The hand lever of a power clamp turns this shaft, which crosses the housing and drives two cranks inside. Distances are from its middle, in mm.
- Cranks: slid on from both ends, with 10 mm square holes, 11.6 over the corners, from 0.8 to 9.3 on each side. The bushes' inner ends, and 0.1 mm behind them the housing's walls, stop them moving outward.
- Bronze bushes: 10 bore, 9.4 to 17.8 on each side; the bore closes by 0.03 when pressed in.
- Lever hub: 8 mm square hole, 18.5 to 26.5, on either end. An M5 screw draws the lever bar onto the shaft's end at 26.5.
- The cranks' square stands 19.7° anticlockwise of the hub's, seen from the upper end.
- Load at one end: 22 N·m of torque and 11 N·m of bending, and pushes along the shaft.
- 600 a year.

The weak section is the hub's square, which also has the M5 hole in it. There 22 N·m gives about 240 MPa of shear, and the overhung lever adds about 150 MPa of bending. I turn the shaft from 42CrMo4, mill the squares, harden and temper it, and grind the journals. The flats of the end squares run out in a 1 mm radius, as a sharp corner would sit right at the highest stress.

All squares are 0.06 mm under their holes, to slide in. The journals are 9.92 mm, which leaves 0.05 mm of play once the bushes have closed.

Pushes along the shaft need a path to the housing. Between the cranks I leave a round collar, 11.5 mm across and 1.4 mm wide. It is wider than the flats of the cranks' square, so it can bear on one crank or the other. The corners of that square meet the bush's end first, after 0.1 mm of travel, and the bush takes the push. Should the bush slip by 0.2 mm, the collar has brought the crank up to the wall, which takes over. Both ends are alike, so the lever fits either side.

CAD program (build123d, mm):

```python
"""Lever shaft."""

from functools import cache
from math import acos, atan2, cos, degrees, dist, radians, sin, sqrt, tan
from build123d import *

SQUARE_RUN = 0.06  # comes off a square that slides into a broached hole
BUSH_RUN = 0.08  # comes off a journal whose bush closes by 0.03 as it is pressed in
LEAD = 0.3  # lead-in of pins, bushes and seats
PITCH = {4: 0.7, 5: 0.8}
RUN_OUT = 2  # pitches that a blind hole is drilled past its thread
MOUTH = 0.5  # by which a thread's countersink is wider than the thread
POINT = 140  # angle of a drill's point
CRANK = 18
LINK = 19
ROD_Y = 19
OPENING = 105
STROKE = 42  # of the clamp's piston
OVERRUN = 1.5  # the room that the linkage has past the open end, where the bumper gives
ARM_ANGLE = 102.5
LEVER_AT = (-31, 6)
LEVER_ANGLE = 163
LEVER_CRANK = 22.3
LEVER_LINK = 17
LINK_PIN_BACK = 16  # behind the roller pin
LEVER_CRANK_T = 2.9
LEVER_CRANK_Z = 6.4
LEVER_HALF, LEVER_SQUARE, LEVER_D, LEVER_SQUARE_Z, LEVER_ROOT_R, LEVER_THREAD = 26.5, 8, 10, 17.6, 1, 7.6  # thread's depth
LEVER_MIDDLE_D = 11.5  # its square for the cranks is as wide as the bushes' bores
MIDDLE_COLLAR = 1.4  # left round between the cranks, so that the housing holds the shaft endwise through them if a bush slips
SQUARE_TURN = -12  # from the bar to the squares


def polar(r, angle, about=(0, 0)):
    return about[0] + r * cos(radians(angle)), about[1] + r * sin(radians(angle))


def heading(a, b):
    return degrees(atan2(b[1] - a[1], b[0] - a[0]))


def roller_x(arm_angle):
    """Where the roller pin stands at an angle of the arm."""
    x, y = polar(CRANK, arm_angle)
    return x - sqrt(LINK**2 - (ROD_Y - y) ** 2)


def lever_crank_angle(roller):
    """How the lever's cranks stand at a place of the roller pin."""
    pin = (roller - LINK_PIN_BACK, ROD_Y)
    span = dist(LEVER_AT, pin)
    return heading(LEVER_AT, pin) + degrees(acos((LEVER_CRANK**2 + span**2 - LEVER_LINK**2) / (2 * LEVER_CRANK * span)))


ROLLER_X, OPEN_X = roller_x(ARM_ANGLE), roller_x(OPENING)
SHUT_X = OPEN_X + STROKE
CRANK_ANGLE, CRANK_OPEN, CRANK_SHUT, CRANK_OVERRUN = (lever_crank_angle(x) for x in (ROLLER_X, OPEN_X, SHUT_X, OPEN_X - OVERRUN))
MIDDLE_TURN = CRANK_ANGLE - LEVER_ANGLE - SQUARE_TURN  # from the lever shaft's end squares to its middle one
MIDDLE_HALF = LEVER_CRANK_Z + LEVER_CRANK_T


def rounded(*corners):
    """A polygon through (x, y) or (x, y, radius)."""
    with BuildSketch(mode=Mode.PRIVATE) as shape:
        with BuildLine():
            Polyline([c[:2] for c in corners], close=True)
        make_face()
        for x, y, *radius in corners:
            if radius:
                fillet(shape.vertices().sort_by_distance((x, y, 0))[0], radius[0])
    return shape.sketch


def square(flats, corners_d, turn=0):
    """A square milled on a round."""
    with BuildSketch(mode=Mode.PRIVATE) as shape:
        Rectangle(flats, flats, rotation=turn)
        Circle(corners_d / 2, mode=Mode.INTERSECT)
    return shape.sketch


def turned(*points, mode=Mode.ADD):
    """Revolves an outline of (diameter, z) about z; a third number chamfers that corner."""
    with BuildSketch(Plane.XZ, mode=Mode.PRIVATE) as section:
        with BuildLine():
            Polyline([(d / 2, z) for d, z, *_ in points], close=True)
        make_face()
        for d, z, *size in points:
            if size:
                chamfer(section.vertices().sort_by_distance((d / 2, z, 0))[0], size[0])
    return revolve(section.sketch, Axis.Z, mode=mode)


def drilled(d, depth):
    """The room of a blind hole, with the drill's point, down from z = 0."""
    with BuildPart(mode=Mode.PRIVATE) as hole:
        turned((0, 0), (d, 0), (d, -depth), (0, -depth - d / 2 / tan(radians(POINT / 2))))
    return hole.part


@cache
def tapped(d, depth):
    """The room of a blind metric thread with its countersink and tap drill, down from z = 0."""
    with BuildPart(mode=Mode.PRIVATE) as hole:
        turned((0, 0), (d + MOUTH, 0), (d, -MOUTH / 2), (d, -depth), (0, -depth))
        add(drilled(d - PITCH[d], depth + RUN_OUT * PITCH[d]))
    return hole.part


def facing(point, normal):
    return Location(Plane(point, z_dir=normal))


flat, journal = (LEVER_SQUARE - SQUARE_RUN) / 2, LEVER_D - BUSH_RUN
with BuildPart() as shaft:
    Cylinder(journal / 2, 2 * LEVER_HALF)
    extrude(square(LEVER_D - SQUARE_RUN, LEVER_MIDDLE_D, MIDDLE_TURN), MIDDLE_HALF, both=True)
    Cylinder(LEVER_MIDDLE_D / 2, MIDDLE_COLLAR)
    # The flats of both end squares run out in a radius
    for plane in (Plane.XZ, Plane.YZ):
        with BuildSketch(plane):
            add(rounded((flat, LEVER_SQUARE_Z, LEVER_ROOT_R), (LEVER_D, LEVER_SQUARE_Z), (LEVER_D, LEVER_HALF), (flat, LEVER_HALF)))
            mirror(about=Plane.YZ)
            mirror(about=Plane.XZ)
        extrude(amount=LEVER_D, both=True, mode=Mode.SUBTRACT)
    chamfer(shaft.edges().group_by(Axis.Z)[0] + shaft.edges().group_by(Axis.Z)[-1], LEAD)
    with Locations([facing((0, 0, s * LEVER_HALF), (0, 0, s)) for s in (1, -1)]):
        add(tapped(5, LEVER_THREAD), mode=Mode.SUBTRACT)

result = shaft.part
```
